This piece is the outer half of an artificial finger, and folds 103° toward the palm. Datum: its joint axis, x to the tip, y to the back, z across.

- It turns on a 3 mm pin in a bronze bush, 4.52 mm outside and 5 mm long.
- Two plates with ends of 3.4 mm radius flank the bush at z = 2.55 to 3.55 each side.
- Two links at z = 3.7 to 4.7 each side pull on a 2 mm cross pin at (3.7, -3.3); their eyes are 4.2 mm across.
- The inner segment's ears, radius 6.3, stand 12.5 mm apart. Its back ends in a stop face at x = -1.5, y up to 7.3.
- A stretchy cap covers x = 17 to 38: 14 x 13.1 mm at the rim, 1.3 mm thick, with a thicker lip that must snap on.

A 100 N push at x = 30 bends the straight finger backward. 450 a year, in black.

Slots, a pin seat and a waisted end in one small piece suit sintered PA12, which needs no tool and no draft at 450 a year. It is lacquered black.

The backward push decides the root. A shoulder at x = -1.5 meets the inner segment's back, so the links carry nothing: 100 N x 30 mm / 6.4 mm = 470 N on about 20 mm², 23 MPa.

The root is 12 mm wide and fits between the ears. Two slots, from z = 2.35 to 4.9, take a plate and a link on each side. The web between them is 4.7 mm wide, so the 5 mm bush stands 0.15 mm proud each side and bears on the plates before the nylon does. The cross pin is pressed into a 1.98 mm hole.

Under the cap the core is waisted behind the rim and swells again further on, which keeps the cap on.

The part in CadQuery (millimetres):

```python
"""Tip segment."""

import math
import cadquery as cq

LINK_PIN_D = 2
PRESS = 0.02
BUSH_SEAT = 4.5
HUB_L = 5.1
TIP_L = {"long": 38, "short": 34}
LEVER = (5, -42)  # the strut's pin from the middle joint: radius, angle
CHEEK_END_R = 3.4
STRUT_T = 1
STRUT_EYE_R = 2.1
STRUT_Z = 3.7
EAR_R = 6.3
TIP_ROOT_R = 5.2
TIP_ROOT_W = 12
GAP = 0.4
MIDDLE_STOP_X, MIDDLE_BACK = -1.5, 7.3  # from the middle joint: where the straight finger's tip butts on the first segment's back, and how high both stand
TIP_FACET = ((0, 2.7, 6.7), (0.04, 0.35, 0.93))
PAD_L, PAD_WALL, PAD_BEAD = 21, 1.3, 0.4
PAD = ((0, -6.9, 6.2, 7, 2.5), (7, -6.9, 5.2, 6.6, 2.3), (PAD_L, -6.6, 2, 5, 2.1))
PAD_DOME = 8


def polar(radius, angle):
    return radius * math.cos(math.radians(angle)), radius * math.sin(math.radians(angle))


def prism(sketch, start, end):
    """Extrudes the sketch along Z, from start to end."""
    return cq.Workplane("XY").workplane(offset=start).placeSketch(sketch).extrude(end - start)


def section(x, y0, y1, half, n):
    """A full oval across X at x. n: 2 an ellipse, 3 full, 6 nearly square."""
    y, edges = (y0 + y1) / 2, []
    turns = [k * math.pi / 400 for k in range(401)]
    rise = [math.sin(t) ** (2 / n) if 0 < k < 400 else 0 for k, t in enumerate(turns)]
    flat = [(y + (y1 - y) * math.copysign(abs(math.cos(t)) ** (2 / n), math.cos(t)), half * r) for t, r in zip(turns, rise)]
    run = [0]
    for a, b in zip(flat, flat[1:]):
        run.append(run[-1] + math.dist(a, b))
    knots = [flat[0]]
    for k in range(1, 12):
        s = run[-1] * k / 12
        i = sum(r <= s for r in run) - 1
        knots.append([a + (b - a) * (s - run[i]) / (run[i + 1] - run[i]) for a, b in zip(flat[i], flat[i + 1])])
    knots.append(flat[-1])
    for side in (1, -1):
        ways = [cq.Vector(0, 0, way * side * run[-1] / 12) for way in (1, -1)]
        edges.append(cq.Edge.makeSpline([cq.Vector(x, v, side * w) for v, w in knots], ways, parameters=list(range(13)), scale=False))
    return cq.Wire.assembleEdges(edges)


def even(rows, count):
    """Rows at even steps, on curves that pass through the given ones and never overshoot them."""
    steps = [math.hypot(b[0] - a[0], max(abs(v - u) for u, v in zip(a[1:4], b[1:4]))) for a, b in zip(rows, rows[1:])]
    rates = [[(v - u) / h for u, v in zip(a, b)] for a, b, h in zip(rows, rows[1:], steps)]
    slopes = [rates[0], *([2 * p * q / (p + q) if p * q > 0 else 0 for p, q in zip(a, b)] for a, b in zip(rates, rates[1:])), rates[-1]]
    out = []
    for i in range(count):
        s, k = i * sum(steps) / (count - 1), 0
        while k < len(steps) - 1 and s > steps[k]:
            s, k = s - steps[k], k + 1
        t, h = s / steps[k], steps[k]
        out.append([(1 + 2 * t) * (1 - t) ** 2 * a + t * (1 - t) ** 2 * h * p + t * t * (3 - 2 * t) * b + t * t * (t - 1) * h * q
                    for a, b, p, q in zip(rows[k], rows[k + 1], slopes[k], slopes[k + 1])])
    return out


def body(rows, wall=0, dome=0, count=12):
    """A smooth solid along X through rows, less a wall. A dome of that depth closes its far end; the room inside runs past open ends."""
    rows = [[x, y0 + wall, y1 - wall, half - wall, n] for x, y0, y1, half, n in rows]
    if wall:
        rows[0][0] -= 1
        rows[-1][0] += -wall if dome else 1
    if dome:
        fine, depth = even(rows, 400), dome - wall
        rows = []
        for x, y0, y1, half, n in fine:
            y, f = (y0 + y1) / 2, math.sqrt(max(1 - (max(x - fine[-1][0] + depth, 0) / depth) ** 2, 0.01))
            rows.append([x, y + (y0 - y) * f, y + (y1 - y) * f, half * f, n])
    return cq.Workplane(obj=cq.Solid.makeLoft([section(*row) for row in even(rows, count)]))


def pad_core():
    """The tip inside the pad: waisted behind the rim, so that the pad snaps over it."""
    (x, y0, y1, half, n), ahead, end = PAD
    return body(((x, y0 + 2 * PAD_BEAD, y1 - 2 * PAD_BEAD, half - 2 * PAD_BEAD, n), (2, y0 + 2 * PAD_BEAD, y1 - 2 * PAD_BEAD, half - 2 * PAD_BEAD, n),
                 (6, *ahead[1:]), end), PAD_WALL, PAD_DOME, 18)


size = "long"

rim, lever = TIP_L[size] - PAD_L, polar(*LEVER)
# its shoulder, not the struts, takes a push on the open hand's fingertip: 100 N give 470 N on 20 mm2
root = (
    cq.Sketch()
    .circle(TIP_ROOT_R)
    .polygon([(MIDDLE_STOP_X, 8), (MIDDLE_STOP_X, 0), (0, -TIP_ROOT_R), (8, -7.6), (rim + 1, -8), (rim + 1, 8), (MIDDLE_STOP_X, 8)])
    .clean()
)
# room for the first segment's ears
ears = (
    cq.Sketch()
    .circle(EAR_R + GAP)
    .polygon([(-9, -9), (2, -9), (2, 9), (-9, 9), (-9, -9)])
    .clean()
)
# room for a cheek and a strut
links = (
    cq.Sketch()
    .circle(CHEEK_END_R + GAP)
    .polygon([(0, 0), (0, CHEEK_END_R + GAP), (-8, 5.2), (-8, -9), (5.5, -9), (CHEEK_END_R + GAP, 0), (0, 0)])
    .polygon([(0, 0), (0, -9), (lever[0] + STRUT_EYE_R + 2, -9), (lever[0] + STRUT_EYE_R + GAP, lever[1]), (0, 0)])
    .push([lever])
    .circle(STRUT_EYE_R + GAP)
    .reset()
    .clean()
)
(x, y, z), facing = TIP_FACET
facet = cq.Workplane(cq.Plane(origin=(rim + x, y, z), normal=facing)).circle(rim - 3).extrude(3)

segment = (
    body(((-6.5, -6.4, MIDDLE_BACK, 7.8, 5), (MIDDLE_STOP_X, -6.5, MIDDLE_BACK, 7.8, 4.6), (5, -6.6, 7, 7.8, 3.4), (rim, *PAD[0][1:])), count=8)
    .intersect(prism(root, -10, 10))
    .union(pad_core().translate((rim, 0, 0)))
)
for room in (
    prism(ears, TIP_ROOT_W / 2, 10),
    prism(links, HUB_L / 2 - 0.2, STRUT_Z + STRUT_T + 0.2),
    facet,
):
    segment = segment.cut(room).cut(room.mirror("XY"))

pins = (
    cq.Workplane("XY")
    .circle(BUSH_SEAT / 2)
    .moveTo(*lever)
    .circle((LINK_PIN_D - PRESS) / 2)
    .extrude(10, both=True)
)

result = segment.cut(pins)
```
